This piece hangs on the end of a gas cutting carriage's cross bar and guides the torch's upright rack. Datum: where the two axes meet; Z up, Y toward the carriage.

- Cross bar: 15.96 mm, along Y, its end at Y 11.5; a 4 mm cross hole along Z at Y 23.
- Rack: 15.96 mm, along Z, teeth facing −X. On its +Y side is a closed keyway 3.6 mm wide. A key at Z −18 gives the wanted stroke, 15 mm up and 35 mm down.
- Pinion: axis along Y at X −14, 15.2 mm over the teeth from Y −6 to 6. Its 15.96 mm bush runs out to a flange that seats at Y −19. The torch passes beyond X 13.5.
- The parts below rise to Z −25.

It carries about 11 N, 32.5 mm off the rack in X, and must hold any height yet let the rack slide by hand. Heat and sparks. 400 a year.

Three bores lie close together here, two level and one upright, with bosses round each. Milled from solid, most of the brass would be chips, so I investment cast it in CC754S and machine the bores.

The rack's bore is 50 mm long, from −24 to 26 mm, in a 25 mm barrel. That length keeps the load from the offset torch small: 11 N × 32.5 mm over 50 mm is only some 7 N at the ends. The cross bar sits in a 24 mm boss with a 4 mm pin through both. An M5 hole at −18 mm takes a dog screw for the keyway, and an M3 hole locks the pinion's bush.

Friction must hold the height. An ear at the top is slit and drawn by an M4 screw. On its own, that slit would have to bend the whole stiff barrel. A second cut under the ear, at 13 mm, frees the top 12 mm as a ring that hangs on one side only, so a light screw grips the rack. The holding force is to be tested.

The model, in CadQuery:

```python
"""Lift housing."""

import cadquery as cq

Y = cq.Vector(0, 1, 0)
Z = cq.Vector(0, 0, 1)

FEED_MODULE = 0.8
FEED_TEETH = 17
BAR_D = 16
PINION_R = FEED_MODULE * FEED_TEETH / 2
RACK_LINE = BAR_D / 2 - FEED_MODULE
PINION_OFFSET = PINION_R + RACK_LINE
BOSS_D = 24
BOSS_TOP = 19
LIFT_DOG_Z = -18
SOCKET_FLOOR = 11
SOCKET_END = 32
SOCKET_PIN = 23
EAR_HALF = 6
SLIT = 1.5
LIFT_D, LIFT_BOTTOM, LIFT_TOP, LIFT_EAR, LIFT_SLIT = 25, -24, 26, (-18, 20), (-12, 30.5, 36)  # slit: centre and size of the saw
CROSS_SLIT_Z, CROSS_SLIT_END = 13, 6  # a cut under the ear frees the ring that squeezes the rack


def drilled(at, along, d, depth, sink=0):
    """A cutter for a hole; sink is how much wider its 90 degree countersink is."""
    r = d / 2
    mouth = [(r + sink / 2, 0), (r, sink / 2)] if sink else [(r, 0)]
    cutter = (
        cq.Workplane("XZ")
        .polyline([(0, 0), *mouth, (r, depth), (0, depth)])
        .close()
        .revolve(360, (0, 0), (0, 1))
    )
    return cutter.val().moved(cq.Plane(at, normal=along).location)


def tapped(at, along, d, depth):
    """Threads at the major diameter."""
    return drilled(at, along, d, depth, sink=0.4)


def reamed(at, along, d, depth):
    return drilled(at, along, d, depth, sink=0.6)


def pinned(at, along, d, depth):
    """Reamed 0.02 under, so that an m6 dowel is tight."""
    return reamed(at, along, d - 0.02, depth)


def bored(at, along, d, depth):
    return drilled(at, along, d, depth, sink=0.8)


LIFT_BORE = reamed((0, 0, LIFT_TOP), -Z, BAR_D, LIFT_TOP - LIFT_BOTTOM)
LIFT_CAVITY = bored((-PINION_OFFSET, -BOSS_TOP, 0), Y, 16, BOSS_TOP + 7)
LIFT_SOCKET = bored((0, SOCKET_END, 0), -Y, BAR_D, SOCKET_END - SOCKET_FLOOR)
LIFT_EAR_HOLES = [
    drilled((LIFT_EAR[0], -EAR_HALF, LIFT_EAR[1]), Y, 4.5, EAR_HALF - SLIT / 2),
    tapped((LIFT_EAR[0], SLIT / 2, LIFT_EAR[1]), Y, 4, EAR_HALF - SLIT / 2),
]
LIFT_DOG = tapped((0, LIFT_D / 2, LIFT_DOG_Z), -Y, 5, 5)
LIFT_BUSH_TAP = tapped((-PINION_OFFSET, -14.5, -(BOSS_D - 1) / 2), Z, 3, 3.9)
LIFT_PIN = pinned((0, SOCKET_PIN, BOSS_D / 2), -Z, 4, BOSS_D)


def lift_skin():
    column = (
        cq.Workplane("XY", origin=(0, 0, LIFT_BOTTOM))
        .circle(LIFT_D / 2)
        .extrude(LIFT_TOP - LIFT_BOTTOM)
    )
    pinion_boss = (
        cq.Workplane("XZ", origin=(-PINION_OFFSET, -BOSS_TOP, 0))
        .circle((BOSS_D - 1) / 2)
        .extrude(-(BOSS_TOP + 11))
    )
    socket_boss = cq.Workplane("XZ").circle(BOSS_D / 2).extrude(-SOCKET_END)
    ear = (
        cq.Workplane("XZ")
        .center(LIFT_EAR[0] / 2, LIFT_EAR[1])
        .slot2D(-LIFT_EAR[0] + 11, 11)
        .extrude(EAR_HALF, both=True)
    )
    return column.union(pinion_boss).union(socket_boss).union(ear)


slit = (
    cq.Workplane("XZ")
    .center(LIFT_SLIT[0] - 20, LIFT_SLIT[1])
    .slot2D(40 + LIFT_SLIT[2], LIFT_SLIT[2])
    .extrude(SLIT / 2, both=True)
)
cross_slit = (
    cq.Workplane("XY")
    .box(LIFT_D + CROSS_SLIT_END, 2 * LIFT_D, SLIT, centered=False)
    .translate((-LIFT_D, -LIFT_D, CROSS_SLIT_Z - SLIT / 2))
)

housing = lift_skin().cut(slit).cut(cross_slit)
for hole in [LIFT_BORE, LIFT_CAVITY, LIFT_SOCKET, *LIFT_EAR_HOLES, LIFT_DOG, LIFT_BUSH_TAP, LIFT_PIN]:
    housing = housing.cut(cq.Workplane(obj=hole))

result = housing
```
